- Sliding 75 mm right, this bar sets the order of a racking drive's interlocks. 1,000 a year, indoors, moved by hand with up to 80 N.
- Datum: the beam's middle, face and lower edge; x right, y back, z up; bar at left.
- It lies on a floor at z 5, on 10 mm studs at x -213 and 451, y 37.
- 12 mm tappets at x ±263.5, y 10.5 must rise from z 15 to 21 and stay up.
- A 6 mm pin at x -154, underside z 24, reaching y 15.7, must be kept from dropping until 73 mm.
- Right end: a 20 x 4 mm bolt, y 24 to 44, from inside x 619 to x 665.
- With the bar right, a pawl at x -241.8 to -236.8, y 40 to 50, must hold it within 4 mm.
- Grip: M5 screws at x 465 and 481, z 27.
- Fixed parts reach y 11. Three kinds reach farther back: the tappets' guide blocks, x ±242 to ±272, to y 33 from z 22 up; an M8 screw at x -73, z 29; and a spring seat, from x 565 and z 11 up.

One piece should do all this, so that no joint can upset the order. A 4 mm S235 blank is laser cut and bent once into an angle. A 24 mm die needs a leg about 17 mm high, but the upright leg has only 16 mm at the cams and 10 mm in their dips. So the blank keeps 18 mm there, as at the nose, and the cams are milled to shape after bending. The floor leg slides and carries the bolt; the upright leg, at y 12 to 16, carries everything that meets the tappets, pin and grip.

Each cam starts in a dip at z 15, then a 14 mm ramp lifts the tappet 6 mm. The cam runs on to 85 mm left of the tappet, so the tappet stays up for the rest of the travel.

The nose under the pin is 75 mm long and its top is at z 23, 1 mm below the pin. Its left end passes the pin at 73 mm.

Two slots, 85 x 10.3 mm, guide the bar on the studs, and their ends stop it at 0 and 75 mm. The pawl's notch is 13 mm wide: 5 for the pawl and 4 on each side.

The model, in CadQuery:

```python
"""Earthing bar. Its nose lies under the thumb pin until its cams have locked both latches and its bolt is right out."""

import cadquery as cq

PLATE = 5
CUT_PLAY = 0.3
CLOSE_PLAY = 0.2
CLEAR = {4: 4.5, 5: 5.5, 6: 6.6, 8: 9, 10: 11}  # ISO 273 clearance holes
BEAM_L = 1250
TOP_HOLES_X = (-338, -307, -244, -213, 451)
TOP_HOLE_Y = 37
GUIDE_XS = (242, 272)
TAPPET_X = 263.5
TAPPET_Z = 15
CAM_XS, CAM_Z, CAM_DIP, CAM_RAMP = (-85, 20), 21, 14, 14
AXIS_X = -166
THUMB_AT = (12, -57)
EARTH_TRAVEL = 75
GRIP_X = 481
GRIP_Z = 27
BAR_T, BAR_END, BAR_BACK, TAB_Y, TAB_Z = 4, 500, 50, 12, 23
BOLT_OUT = 40
BOLT_YS = (24, 44)
BOLT_CHAMFER = 3
BOLT_X = BEAM_L / 2 + BOLT_OUT - EARTH_TRAVEL
FOOT_SCREW_X = -16
NOSE_LAP, GRIP_LAP, GRIP_TAB_Z = 5, 7, 33
NOSE_X = AXIS_X + THUMB_AT[0] + NOSE_LAP
NOSE_XS, GRIP_TAB_XS = (NOSE_X - EARTH_TRAVEL, NOSE_X), (TAPPET_X + CAM_XS[1], GRIP_X + GRIP_LAP)
BAR_XS = (CAM_XS[0] - TAPPET_X, BAR_END)
STUD_XS, STUD_Y = TOP_HOLES_X[-2:], TOP_HOLE_Y  # a key reaches their screws through the top
STUD_D = 10
BLOCKER_X = CLOSE_PLAY - GUIDE_XS[0]
CATCH_Y, CATCH_GAP = 38, 4  # the bar's notch is under the pawl before the nose frees the thumb pin
CATCH_XS = (BLOCKER_X - CATCH_GAP - EARTH_TRAVEL, BLOCKER_X + PLATE + CATCH_GAP - EARTH_TRAVEL)
SIDES = (1, -1)


def patch(plane, us, vs, depth):
    """A rectangle between two pairs of coordinates, extruded from a workplane."""
    return plane.center(sum(us) / 2, sum(vs) / 2).rect(us[1] - us[0], vs[1] - vs[0]).extrude(depth)


web = cq.Workplane("XZ", origin=(0, TAB_Y, 0))
flange = cq.Workplane("XY", origin=(0, 0, PLATE))

# bent sheet, with an inner bend radius of BAR_T
bar = (
    cq.Workplane("YZ", origin=(BAR_XS[0], 0, 0))
    .moveTo(BAR_BACK, PLATE)
    .lineTo(TAB_Y + 2 * BAR_T, PLATE)
    .tangentArcPoint((TAB_Y, PLATE + 2 * BAR_T), relative=False)
    .lineTo(TAB_Y, GRIP_TAB_Z)
    .lineTo(TAB_Y + BAR_T, GRIP_TAB_Z)
    .lineTo(TAB_Y + BAR_T, PLATE + 2 * BAR_T)
    .tangentArcPoint((TAB_Y + 2 * BAR_T, PLATE + BAR_T), relative=False)
    .lineTo(BAR_BACK, PLATE + BAR_T)
    .close()
    .extrude(BAR_XS[1] - BAR_XS[0])
)

# the upright web stays only at the nose, the grip and the two cams
waste = (
    patch(web, BAR_XS, (0, GRIP_TAB_Z), -2 * BAR_T)
    .cut(patch(web, NOSE_XS, (0, TAB_Z), -2 * BAR_T))
    .cut(patch(web, GRIP_TAB_XS, (0, GRIP_TAB_Z), -2 * BAR_T))
)
for side in SIDES:
    cam_xs = [side * TAPPET_X + x for x in CAM_XS]
    waste = waste.cut(patch(web, cam_xs, (0, CAM_Z), -2 * BAR_T))
bar = bar.cut(waste)

for side in SIDES:
    dip = (
        web.center(side * TAPPET_X, 0)
        .polyline([
            (-CAM_DIP / 2 - CAM_RAMP, CAM_Z),
            (-CAM_DIP / 2, TAPPET_Z),
            (CAM_DIP / 2, TAPPET_Z),
            (CAM_DIP / 2, CAM_Z),
        ])
        .close()
        .extrude(-2 * BAR_T)
    )
    bar = bar.cut(dip)

bar = bar.cut(
    web.pushPoints([(GRIP_X, GRIP_Z), (GRIP_X + FOOT_SCREW_X, GRIP_Z)])
    .circle(CLEAR[5] / 2)
    .extrude(-2 * BAR_T)
)

bolt = patch(flange, (BAR_END, BOLT_X), BOLT_YS, BAR_T).edges("|Z and >X").chamfer(BOLT_CHAMFER)
bar = bar.union(bolt)

bar = bar.cut(patch(flange, CATCH_XS, (CATCH_Y, BAR_BACK), BAR_T))
bar = bar.cut(
    flange.pushPoints([(x - EARTH_TRAVEL / 2, STUD_Y) for x in STUD_XS])
    .slot2D(EARTH_TRAVEL + STUD_D, STUD_D + CUT_PLAY)
    .extrude(BAR_T)
)

result = bar
```
